- A coloured trim that hides the frame between deck and ledge at one end of a robot's cabinet.
- Datum: cabinet centre in plan, height from the floor.
- Frame and deck behind it: end face 394 mm from the centre, sides 238 mm from the centreline, upright corners rounded by 19.5 mm.
- Ledge below: top at 813 mm. Deck: top at 903 mm; trays slide over its edge.
- Trim on the long sides begins 318 mm from the centre.
- M5 slot nuts in each side's rail, 334 mm from the centre and 833 mm high.
- It carries no load but knocks. 10 a year.

The trim only has to cover and keep its shape, so it is 2 mm aluminium 5052, cut by laser and coated. One strip goes round the end, its two corners rolled to 19.5 mm inside to follow the deck and posts. Separate pieces would put seams on the corners, where they show most.

It is 88.5 mm high. The lower edge stays 0.5 mm off the ledge, so the coating does not rub. The upper edge ends 1 mm below the deck's top, and a tray slides over without catching.

Each leg runs back to 322 mm from the centre and leaves a 4 mm seam to the side trim. One M5 screw per leg, 12 mm from its end, holds the band. Across the end it stands 0.5 mm off the posts, which takes up small errors in the rolled length.

CAD program (CadQuery, mm):

```python
"""End band."""

import cadquery as cq

FAR = 600  # reach of a cut that goes through everything
CLEAR = {2: 2.4, 3: 3.4, 4: 4.5, 5: 5.5, 6: 6.6, 8: 9, 10: 11, 12: 13.5}

DECK_Z = 903
PROFILE, DECK_THICKNESS, POST_X, POST_Y = 40, 10, 374, 218
POST_TOP = DECK_Z - DECK_THICKNESS
LEDGE_TOP = POST_TOP - 2 * PROFILE
RAIL_Z = (POST_TOP - PROFILE / 2, LEDGE_TOP + PROFILE / 2)
BAND_SHEET = 2
BAND_SEAM = -322
BAND_END_SCREW = -334
DECK_CORNER = PROFILE / 2 - 0.5
BAND_Z, END_BAND_X = (LEDGE_TOP + 0.5, DECK_Z - 1), POST_X + PROFILE / 2 + 0.5

x, y = END_BAND_X, POST_Y + PROFILE / 2


def rounded_block(x, y, radius):
    """A block from -x to the seam and y to either side, with its two far corners rounded."""
    return (
        cq.Workplane("XY", origin=(-x, 0, BAND_Z[0]))
        .box(x + BAND_SEAM, 2 * y, BAND_Z[1] - BAND_Z[0], centered=(False, True, False))
        .edges("|Z and <X")
        .fillet(radius)
    )


band = rounded_block(x + BAND_SHEET, y + BAND_SHEET, DECK_CORNER + BAND_SHEET).cut(
    rounded_block(x, y, DECK_CORNER)
)
screw_holes = (
    cq.Workplane("XZ")
    .moveTo(BAND_END_SCREW, RAIL_Z[1])
    .circle(CLEAR[5] / 2)
    .extrude(FAR, both=True)
)

result = band.cut(screw_holes)
```
